Each slot of a 25-slot wafer cassette gets its own lit push key on the control panel of a benchtop wafer loader. One more key of the same kind serves the viewing controls. Please fix the key's outer form. Contacts, spring and LED stay with the switch maker, and we want no tool of our own.

All heights are from the top face of the circuit board, on which the key stands.

- Slot keys: two straight columns of 13 and 12, at 8.25 mm pitch. Each column shares one window, 8.6 mm wide, in a panel whose front face is at 9.52 mm.
- Single key: a hole 8.6 mm square in a raised plate whose front face is at 11.04 mm.

A finger must find and press the key in both places, and its light must show from the front. It works indoors in a clean room, at 15 to 30 °C. We need 3,120 a year.

One key has to suit two panel heights and a tight column, so those set its outside. It is a catalogue switch with an injection-moulded PBT body, which needs no mould of ours. The key is soldered to the board; PBT insulates and stands that heat close by.

The body is 8 mm square. At 8.25 mm pitch that leaves 0.25 mm between neighbours, and in the 8.6 mm openings 0.3 mm at each side.

The top is 12.02 mm above the board. It stands 12.02 - 9.52 = 2.5 mm proud in the columns and 12.02 - 11.04 = 0.98 mm proud in the raised plate, so a finger reaches it in both.

The top edges have 0.5 mm chamfers. They widen the gap between two keys to 1.25 mm at the surface, which lets a finger feel where one key ends. A round recess in the middle of the top, 2.4 mm across and 1 mm deep, is the place of the lens, so the light marks the very key to press.

CAD program (build123d, mm):

```python
"""Slot key. A key switch as it stands on the board, with a lens at lamp."""

from build123d import *

SHEET = 1.52
SPACER = 8
KEY_BOARD_Z = -SHEET - SPACER
KEY_PROUD = 2.5
DOWN = (0, 0, -1)
CUT = Mode.SUBTRACT


def block(x, y, z, mode=Mode.ADD):
    with Locations((sum(x) / 2, sum(y) / 2, sum(z) / 2)):
        Box(abs(x[1] - x[0]), abs(y[1] - y[0]), abs(z[1] - z[0]), mode=mode)


def span(width, middle=0):
    return middle - width / 2, middle + width / 2


def drill(points, way, d, depth):
    add([Solid.make_cylinder(d / 2, depth, Plane(p, z_dir=way)) for p in points], mode=CUT)


w = 8
h = 8
lamp = 0
hinged = False

top = KEY_PROUD - KEY_BOARD_Z
with BuildPart() as key:
    block(span(w), span(h), (0, top))
    chamfer(key.edges().group_by(Axis.Z)[-1], 0.5)
    if hinged:
        block(span(w), span(0.5, 3), (top - 1, top), CUT)
    if lamp is not None:
        drill([(0, lamp, top)], DOWN, 2.4, 1)

result = key.part
```
